- Carries a strip brush and a plastic skid that sweep pellets outward in a box, turning at 1 rpm about a vertical pipe.
- Datum: the pipe's axis and the level of the brush tips.
- Pipe and side plate take up the first 28.4 mm from the axis.
- The arm bolts to an upright plate 28 mm behind the axis, with two M6 at 43 and 72 mm out, 68 mm high.
- Brush and skid go on opposite upright faces, 40 mm apart, with three shared M5 bolts at 112, 235 and 358 mm out, 66 mm high. The brush holder's leg lies flat on its face from 48 to 78 mm high.
- The nearest box wall can be 400 mm from the axis.
- Loads: 16 N m about the axis if the brush jams, and a knock of 100 N at the tip.
- 150 a year.

Brush and skid need two parallel faces 40 mm apart, and the brush holder's leg wants a face that reaches 18 mm below the mounting bolts. Square tube of 40 x 2 mm gives all of these as it comes. Aluminium keeps the weight resting on the pellets low.

It starts 30 mm from the axis, just clear of the pipe's side plate, and ends at 380 mm, inside the 400 mm to the wall even with a plug in its end.

The knock is the harder load: 100 N at the tip bends the tube at the outer M6 bolt with 100 x 0.308 = 31 N m. With the holes taken off, the section modulus is about 2,900 mm³, so the stress is 11 MPa.

Thin walls would cave in under the bolts. Each hole is therefore 10.5 mm in one wall, to let in a sleeve that stands on the other and carries the clamping force. The tube is sawn, drilled in a jig and powder coated.

The part in FreeCAD (millimetres):

```python
"""Fixed arm. y runs outward from the pipe's axis; x = 0 lies 8 mm behind that axis, and z = 0 lies 68 mm above the brush tips."""

import FreeCAD as App
import Part
from FreeCAD import Vector

CLEAR = {3: 3.4, 4: 4.5, 5: 5.5, 6: 6.6, 8: 9, 10: 11}  # clearance holes, ISO 273
SLEEVE_SEAT = {6: 10.5, 8: 12.5}
ARM_W, ARM_WALL, ARM_Z = 40, 2, 68
FIXED_ARM_Y, FIXED_ARM_BOLT_Y = (30, 380), (43, 72)  # arm and skid turn within 390, clear of a box wall at 400
BRUSH_BOLT_Z = 66
FIXED_BRUSH_L = 290
BRUSH_END = 22
X = Vector(1, 0, 0)


def at(point, way):
    """A place whose z axis points along way."""
    return App.Placement(Vector(*point), App.Rotation(Vector(0, 0, 1), way))


def square_tube(w, wall, r, y0, y1):
    """A tube along y, rounded outside and sharp inside."""
    length = y1 - y0
    outside = Part.makeBox(w, length, w, Vector(-w / 2, y0, -w / 2))
    corners = [e for e in outside.Edges if e.BoundBox.YLength > length / 2]
    outside = outside.makeFillet(r, corners)
    bore = w - 2 * wall
    return outside.cut(Part.makeBox(bore, length, bore, Vector(-bore / 2, y0, -bore / 2)))


def sleeved_hole(d, width, bolt=None):
    """What the drills take out of a tube, down from z = 0: the sleeve's seat in the near wall, the bolt's hole in the far one."""
    seat = Part.makeCylinder(SLEEVE_SEAT[d] / 2, width / 2, Vector(0, 0, -width / 2))
    hole = Part.makeCylinder(CLEAR[bolt or d] / 2, width, Vector(0, 0, -width))
    return seat.fuse(hole).removeSplitter()


def brush_holes(length):
    """Where a brush is screwed on, from its middle."""
    reach = length / 2 - BRUSH_END
    return (-reach, 0, reach) if length > 200 else (-reach, reach)


FIXED_BRUSH_Y = FIXED_ARM_Y[1] - FIXED_BRUSH_L / 2
FIXED_ARM_HOLES = [at((ARM_W / 2, y, 0), X) for y in FIXED_ARM_BOLT_Y]
SLED_HOLES = [at((-ARM_W / 2, FIXED_BRUSH_Y + y, BRUSH_BOLT_Z - ARM_Z), -X) for y in brush_holes(FIXED_BRUSH_L)]

arm = square_tube(ARM_W, ARM_WALL, ARM_WALL, *FIXED_ARM_Y)
for place in FIXED_ARM_HOLES:
    arm = arm.cut(sleeved_hole(6, ARM_W).transformed(place.toMatrix()))
for place in SLED_HOLES:
    arm = arm.cut(sleeved_hole(6, ARM_W, bolt=5).transformed(place.toMatrix()))

result = arm
Part.show(result)
```
